Fingers turn this knob to focus a microscope finely; there is one at each end of the shaft. Distances run outward along the shaft from the drag washer's face.

- Shaft: 3 mm diameter up to 5.4 mm, then a knurled tip of 2.7 mm diameter up to 13.4 mm.
- Drag washer, 3 x 7 mm: the knob bears on it with 4 N.
- The coarse knob behind has a round recess, 35.8 mm across at its mouth, which lies at 5.9 mm. The fine knob should close it against dust without touching.
- One turn moves the stage 0.31 mm. The user wants to read steps of 0.01 mm.
- Must turn easily between two fingertips.
- 40,000 a year, indoors, handled daily.

At 40,000 a year a single moulding in black ABS does the whole job, scale included.

A skirt 35 mm across sits 1.3 mm inside the coarse knob's recess with about 0.35 mm of gap all round, so it covers the opening and turns free. The cone above it carries 31 moulded notches: 0.31 mm per turn divided by 31 is 0.01 mm a step. The grip is 13.5 mm long and tapers from 17.5 to 15.8 mm, which suits fingertips and the mould's draw.

Inside, a 6 mm hub reaches down to the drag washer. Its bore clears the 3 mm shaft, then narrows to 2.67 mm to press on the knurled 2.7 mm tip over 8 mm. A thinner core runs on beyond the tip, so the hub isn't a solid lump that would sink. The rest is hollow, with about 2 mm of wall at the grip and 1 mm at the skirt's rim.

The model, in CadQuery:

```python
"""Fine knob. z runs outward along the shaft; the drag washer's face lies at z = 43.6."""

from math import degrees, radians, tan
import cadquery as cq

TIGHT = 0.03
SHELL = 2  # wall of the mouldings
FINE_TIP = 2.7
KNOB_OUT = 49.5
KNOB_WEB = 41.1
FINE_RIM, FINE_SKIRT, FINE_OUT, FINE_TICKS = 48.2, 53.5, 67, 31  # a tick is 0.01 mm of lift


def slope(angle):
    return tan(radians(angle))


def turned(*points):
    """A piece of revolution about z from the (diameter, z) points of its outer profile."""
    profile = [(0, points[0][1]), *[(d / 2, z) for d, z in points], (0, points[-1][1])]
    return cq.Workplane("XZ").polyline(profile).close().revolve(360, (0, 0, 0), (0, 1, 0))


FINE_HUB = KNOB_WEB + SHELL + 0.5
FINE_STEP = 49
FINE_END = 57

knob = (
    turned((35, FINE_RIM), (34.8, KNOB_OUT + 0.5), (17.5, FINE_SKIRT), (15.8, FINE_OUT))
    .faces(">Z")
    .edges()
    .fillet(1.5)
)
knob = knob.cut(turned((33, FINE_RIM), (13.8, FINE_SKIRT - 1.6), (12, FINE_OUT - SHELL)))

peg_top = FINE_OUT - 1
knob = knob.union(turned((6, FINE_HUB), (6 + 2 * (peg_top - FINE_HUB) * slope(0.6), peg_top)))
knob = knob.cut(
    turned(
        (3.7, FINE_HUB),
        (3.5, FINE_STEP),
        (FINE_TIP - TIGHT, FINE_STEP),
        (FINE_TIP - TIGHT, FINE_END),
        (2.2, FINE_END),
        (2, FINE_OUT - 3),
    )
)

rise = degrees((FINE_SKIRT - KNOB_OUT - 0.5) / 8.65)
tick = (
    cq.Workplane("YZ")
    .polyline([(-0.4, 0.2), (0, -0.3), (0.4, 0.2)])
    .close()
    .extrude(3, both=True)
    .rotate((0, 0, 0), (0, 1, 0), rise)
    .val()
)
ticks = (
    cq.Workplane("XY", origin=(0, 0, KNOB_OUT + 0.5))
    .polarArray(17.4, 0, 360, FINE_TICKS)
    .eachpoint(lambda loc: tick.moved(loc), useLocalCoordinates=True)
)

result = knob.cut(ticks)
```
